The fixed axle of a hub motor, held at one end only. Distances are from the wheel's middle plane, outboard positive.

- Arm boss: 25 mm bore with an 8 mm keyway, from -146 to -72.
- Two ball bearings, 25 × 52 × 15 mm, at -55 to -40 and 40 to 55. The wheel turns on them.
- Stator carrier: 25 mm bore with an 8 mm keyway, filling the space between the bearings.
- A lip seal for a 30 mm shaft runs between the inner bearing and the boss.
- The motor's cable, 10 mm thick, must get from the carrier to the inboard end, out of reach of the turning parts. There a rubber sleeve, 14 mm long, seals it in a 12 mm bore; a plugged cap on the wheel covers the axle's outboard end.
- Loads: 1.7 kN at the middle plane when the wheel lands; 85 N m of motor torque.
- Both ends must come apart for service. Wet and muddy. 160 a year.

A cable that has to leave between turning covers can only go through the axle, so I drill it 12 mm right through. A slot, 32 × 11 mm, lets the cable in at the carrier.

Landing bends the axle with 1.7 kN × 72 mm = 122 N m at the boss. A 25 mm section with that bore has 1.45 cm³, so it sees 84 MPa, easy for 42CrMo4.

One collar, 32 mm across and 17 long, does three jobs. The boss is clamped against its inboard face, the bearings and carrier against its outboard face, and the seal runs on it. The second job sets its height: a bearing of this size needs a shoulder of at least 30.6 mm, and a 30 mm collar with a 0.8 mm chamfer leaves a flat 28.4 mm across, which misses by 2.2 mm. At 32 mm with a 0.7 mm chamfer the flat is 30.6 mm. The 30 mm seal no longer fits, so I ask the designer of the wheel's inner cover for a 32 × 42 × 7 mm one; it goes into the same 42 mm bore. Each end has an M20 × 1 thread for a nut, so the wheel leaves the arm without the motor being opened.

Two keyways, 32 mm long and 4 deep, pass the motor's torque to carrier and boss: 85 N m at 12.5 mm is 6.8 kN on a key. They lie in line with the slot, so one milling set-up cuts all three.

The model, in CadQuery:

```python
"""Axle."""

import math
import cadquery as cq

LEAD_IN = 0.5


def chamfered(profile):
    """The corners of a turned profile; (r, z, size) is a chamfered one."""
    corners = []
    for k, corner in enumerate(profile):
        if len(corner) == 2:
            corners.append(corner)
            continue
        r, z, size = corner
        for other in (profile[k - 1], profile[(k + 1) % len(profile)]):
            share = size / math.dist((r, z), other[:2])
            corners.append((r + (other[0] - r) * share, z + (other[1] - z) * share))
    return corners


NUT_RELIEF = 9.2
CORE_L = 104
JOURNAL_L = 12
STOP_T = 16
STOP_FACE, ROOT_W = -CORE_L / 2 - JOURNAL_L - STOP_T, 52
ROOT_FACE = STOP_FACE - JOURNAL_L
ARM_PLANE = ROOT_FACE - ROOT_W / 2
BOSS_END = ARM_PLANE - 28
BOSS_FACE = -72
AXLE_D = 25
AXLE_BORE = 12
KEY_W = 8
KEY_H = 7
KEY_L = 32
KEY_SINK = 4
BALL_6205, BEARING_IN, AXLE_COLLAR, NUT_H = (25, 52, 15), 40, 32, 9  # inside its chamfer the collar is 30.6 across, the least shoulder for a 6205
BEARING_OUT = BEARING_IN + BALL_6205[2]
AXLE_TIP, AXLE_TAIL = BEARING_OUT + NUT_H + 1, BOSS_END - NUT_H - 2
AXLE_PROFILE = [(AXLE_BORE / 2, AXLE_TAIL, LEAD_IN), (10, AXLE_TAIL, 1), (10, BOSS_END - 1), (NUT_RELIEF, BOSS_END - 1), (NUT_RELIEF, BOSS_END + 2), (AXLE_D / 2, BOSS_END + 2, LEAD_IN), (AXLE_D / 2, BOSS_FACE),
                (AXLE_COLLAR / 2, BOSS_FACE), (AXLE_COLLAR / 2, -BEARING_OUT, 0.7), (AXLE_D / 2, -BEARING_OUT), (AXLE_D / 2, BEARING_OUT - 2, LEAD_IN),
                (NUT_RELIEF, BEARING_OUT - 2), (NUT_RELIEF, BEARING_OUT + 1), (10, BEARING_OUT + 1), (10, AXLE_TIP, 1), (AXLE_BORE / 2, AXLE_TIP, LEAD_IN)]
KEY_ZS, WINDOW_Z, WINDOW_L = (-110, -20), 15, 32

axle = (
    cq.Workplane("XZ")
    .polyline(chamfered(AXLE_PROFILE))
    .close()
    .revolve(360, (0, 0, 0), (0, 1, 0))
)
keyways = (
    cq.Workplane("YZ")
    .workplane(offset=AXLE_D / 2 - KEY_SINK)
    .pushPoints([(0, z) for z in KEY_ZS])
    .slot2D(KEY_L, KEY_W, 90)
    .extrude(KEY_H)
)
window = (
    cq.Workplane("YZ")
    .center(0, WINDOW_Z)
    .slot2D(WINDOW_L, AXLE_BORE - 1, 90)
    .extrude(AXLE_D)
)

result = axle.cut(keyways).cut(window)
```
